- Fixed half of the hinge that lets a drone's arm fold down. x runs outward from the pin, z up from the arm's axis.
- A Ø30 tube, 1 mm wall, enters from inboard and ends at x = -8.
- Pin at z = -27: Ø6, with a Ø8 step at one end that clamps the lug against the far side.
- Moving lug: 12 mm wide plus a 0.5 mm washer, radius 6.6, swinging down 98°.
- The moving half meets this one upright at x = 0 below z = -6, on a slope to (42, 4), then upright above.
- A locking collar wedges on a cone: Ø39 at x = 26, radius falling 0.075 mm per mm outward.
- A foam seal grips a Ø34 neck at x = -29 to -25.
- Two 3.6 mm wires and a 2.5 mm lead pass through.
- Load: 123 N upward at x = 454.
- Outdoors, fertiliser; 3,000 a year.

The load is 56 N m at the pin and 62 N m at x = -48, where the tube enters. At 3,000 a year this shape suits die casting in A380, with machining only where things fit.

The tube is bonded in a bore 40 mm deep, cored undersize and then turned to 30.1 mm for a thin, even glue film. A countersunk cross hole takes rivets as a backup, with their heads below the skin. The neck leaves a wall of just under 2 mm round the tube.

Past a 27 mm throat the casting is hollow, 31 to 32 mm wide, so the wires can move. The upper part reaches out over the moving half, and lift presses the two together. Below, two cheeks 12.9 mm apart leave 0.4 mm beside lug and washer, and a 3 mm web ties them behind the lug. One cheek is bored to 8 mm for the pin's step, the other to 6 mm.

CAD program (CadQuery, mm):

```python
"""Hinge root."""

import math
import cadquery as cq


def tan(a):
    return math.tan(math.radians(a))


LEAD_IN = 0.5
GLUE_BORE = 30.1
HINGE_DROP = 27
HINGE_D = 39
SOCKET_DEPTH, THROAT_D, HOLLOW_D = 40, 27, (31, 32.4)
ROOT_BACK, ROOT_D, ROOT_STEP = -48, 34, -22
SCARF = ((0, -6), (42, 4))  # the halves meet on this slope
JOINT_GAP, CONE_START, CONE_SLOPE = 0.15, 26, 0.075
FORK_W, FORK_GAP, FORK_R, FORK_BACK, FORK_WEB = 22, 12.9, 7, -22, 3
PIN_D = 6
PIN_STEP_D = 8
RIVET_D = 3.2
RIVET_SINK = 5.6
ROOT_RIVET = -38


def turned(points):
    """A half section turned about the X axis."""
    return cq.Workplane("XY").polyline(points).close().revolve(360, (0, 0, 0), (1, 0, 0))


def cone(x):
    """A point of the locking cone that both hinge halves and the collar share."""
    return x, HINGE_D / 2 - (x - CONE_START) * CONE_SLOPE


def fork_outline(y, inset=0):
    """Outline of the fork at y, drawn in by the draft."""
    r = FORK_R - inset
    back, top, corner = FORK_BACK + inset, -12 - inset, inset * tan(22.5)
    return (
        cq.Workplane("XZ", origin=(0, y, 0))
        .moveTo(0, -HINGE_DROP + r)
        .lineTo(-1 - inset, -HINGE_DROP + r)
        .lineTo(-1 - inset, top)
        .lineTo(back, top)
        .lineTo(back, -HINGE_DROP + corner)
        .lineTo(FORK_BACK + FORK_R + corner, -HINGE_DROP - r)
        .lineTo(0, -HINGE_DROP - r)
        .threePointArc((r, -HINGE_DROP), (0, -HINGE_DROP + r))
        .close()
        .val()
    )


def fork_room(side):
    """The gap between the fork's cheeks, outboard (1) or inboard (-1) of the web that ties them."""
    x = -FORK_R if side > 0 else -FORK_R - FORK_WEB
    return (
        cq.Workplane("YZ", origin=(x, 0, -HINGE_DROP + FORK_R - 10))
        .rect(FORK_GAP, 20)
        .workplane(offset=side * 44)
        .rect(FORK_GAP + 0.9, 20.9)
        .loft(ruled=True)
    )


def root_notch():
    """All that lies outboard of the root, down to just above the fork."""
    (x0, z0), (x1, z1) = SCARF
    gap, bottom, far = -JOINT_GAP, -HINGE_D / 2 - 0.3, 120
    rise = gap * (z1 - z0) / (x1 - x0)
    return (
        cq.Workplane("XZ")
        .polyline([(x0 + gap, bottom), (x0 + gap, z0 + rise), (x1 + gap, z1 + rise),
                   (x1 + gap, HINGE_D), (far, HINGE_D), (far, bottom)])
        .close()
        .extrude(HINGE_D, both=True)
    )


def hinge_root_casting():
    seat, end = ROOT_BACK + SOCKET_DEPTH, SCARF[1][0]
    cheek = cq.Solid.makeLoft(
        [fork_outline(0), fork_outline(-FORK_W / 2, FORK_W / 2 * tan(1.5))], True
    )
    fork = cq.Workplane(obj=cheek).mirror("XZ", union=True)
    body = turned([(ROOT_BACK, 0), (ROOT_BACK, ROOT_D / 2), (ROOT_STEP - 2, ROOT_D / 2), (ROOT_STEP, HINGE_D / 2),
                   cone(CONE_START), cone(end), (end, 0)])
    hollow = turned([(seat, 0), (seat, THROAT_D / 2), (seat + 3, THROAT_D / 2 + 0.2),
                     (seat + 5, HOLLOW_D[0] / 2), (end, HOLLOW_D[1] / 2), (end, 0)])
    return (
        fork.union(body)
        .cut(hollow)
        .cut(root_notch())
        .cut(fork_room(1))
        .cut(fork_room(-1))
    )


def tube_seat(mouth, way):
    """The bore that a tube is bonded into."""
    r, floor = GLUE_BORE / 2, mouth + way * SOCKET_DEPTH
    return turned([(mouth, 0), (mouth, r + LEAD_IN), (mouth + way * LEAD_IN, r), (floor, r), (floor, 0)])


def rivet_hole(x, d):
    """A hole through a neck, countersunk at both ends."""
    mouth = [(x + RIVET_D / 2, (d + RIVET_D - RIVET_SINK) / 2), (x + RIVET_SINK / 2 + 1, d / 2 + 1), (x, d / 2 + 1)]
    return (
        cq.Workplane("XZ")
        .polyline(mouth + [(u, -z) for u, z in mouth[::-1]])
        .close()
        .revolve(360, (x, 0, 0), (x, 1, 0))
    )


pin = cq.Workplane("XZ").center(0, -HINGE_DROP)

result = (
    hinge_root_casting()
    .cut(tube_seat(ROOT_BACK, 1))
    .cut(pin.circle(PIN_D / 2).extrude(60, both=True))
    .cut(cq.Workplane("XZ").center(0, -HINGE_DROP).circle(PIN_STEP_D / 2).extrude(FORK_W))
    .cut(rivet_hole(ROOT_RIVET, ROOT_D))
)
```
